- Sloping front of a small pod that holds a wafer coater's touch panel.
- Measure from the middle of its upper edge, down the slope, on the outer face; mm.
- The upper edge meets an upright cabinet wall; the face leans out from it at 45°.
- At 130 it meets the pod's chin, which turns back by 79°.
- Two cheeks stand 67 to each side of the centreline. Wall, chin and cheeks are polypropylene.
- Touch panel: body 122 × 98 with 3.5 corner radii, centred at 65; bezel 142 × 118 on the outer face. A foam seal under the bezel covers 126 × 102 to 136 × 112.
- Four clamp feet press on the inner face, 8 behind the outer one, with 100 N each. They stand 62.5 to 65 from the centreline and bear on 16 × 2.5.
- Solvent from the deck above runs over it.
- 150 a year, without moulds.

Four joints and a window make up this piece. It is a strip of 8 mm PP, sawn with a bevel along each long edge, after which the window is routed. PP welds to the cheeks, chin and cabinet wall, and stands the solvent.

- **Upper bevel, 45°:** it lies flat on the upright wall over a height of 8 × √2 = 11 mm, which gives the weld a broad seat.
- **Lower bevel, 39.5°:** half of the 79° turn, so face and chin meet in a mitre with no step outside.
- **Width 134:** it fits between the cheeks, which support both of its ends.
- **Window 123 × 99:** 0.5 of play round the body. Its edge stays 1.5 inside the foam seal, so the seal's inner edge lies on solid material all round. The seal is 2 wider than the face: at each side its outer 1 mm lies on the cheek's edge, across the weld. That seam is welded tight and dressed flush before the panel goes in, or solvent could creep under the seal.
- **Side strips:** 5.5 remains beside the window. The clamp feet land wholly on it and press with 100 / (16 × 2.5) = 2.5 N/mm², which PP bears. The cheeks, welded alongside, keep these narrow strips from bending.

The part in CadQuery (millimetres):

```python
"""Pod face."""

from math import radians, tan
import cadquery as cq

WALL = 8
ROUTER_R = 3.5
POD_W = 150
FACE_L = 130
FACE_LEAN = 45
CHIN_LEAN = -34
SCREEN_W = 122
SCREEN_H = 98


def pod_strip(length, upper_bevel, lower_bevel):
    return cq.Workplane("YZ").polyline([
        (0, 0),
        (-length, 0),
        (WALL * tan(radians(lower_bevel)) - length, -WALL),
        (-WALL * tan(radians(upper_bevel)), -WALL),
    ]).close()


screen = (
    cq.Workplane("XY")
    .center(0, -FACE_L / 2)
    .rect(SCREEN_W + 1, SCREEN_H + 1)
    .extrude(-WALL)
    .edges("|Z")
    .fillet(ROUTER_R)
)

result = (
    pod_strip(FACE_L, 90 - FACE_LEAN, (FACE_LEAN - CHIN_LEAN) / 2)
    .extrude(POD_W / 2 - WALL, both=True)
    .cut(screen)
)
```
